Where the carriage of our slide unit meets its end blocks, fingers can be crushed. Each end block needs a warning on top, 3,000 a year in all. The print is a triangular sign, 20 mm high and 23 mm wide, with a text field 20 mm wide beside it; the text reads across the unit.

The top face is flat, powder-coated aluminium. Measured from the block's outer end face, the strip from 21.5 to 48.5 mm is free, and it is clear for 50 mm either side of the middle. Another label lies just outside the strip. Expect carton dust, wiping with a damp cloth, sleeves rubbing over it, and 0 to 60 °C.

The print sets the size. Sign and text side by side, with a 2 mm gap and 3 mm margins, need 3 + 23 + 2 + 20 + 3 = 51 mm across. Along the unit, the 20 mm sign and its margins take 26 mm, which leaves 0.5 mm at each end of the free strip for placing by hand.

PET film stands wiping and rubbing where paper would not. It is 0.2 mm thick, so a passing sleeve finds little edge to catch. Corners are the first place to peel, so they are rounded to 2.5 mm. The outline is a plain rounded rectangle, die cut from adhesive film.

The part in OpenSCAD (millimetres):

```openscad
// Warning label. The origin is the middle of its adhesive side, 35 mm from the block's outer end face; x runs along the unit.

$fn = 96;

FILM = 0.2;
WARNING_LABEL = [26, 51, 2.5];

module label(along, across, radius) {
    linear_extrude(FILM)
        offset(r = radius)
            square([along - 2 * radius, across - 2 * radius], center = true);
}

label(WARNING_LABEL[0], WARNING_LABEL[1], WARNING_LABEL[2]);
```
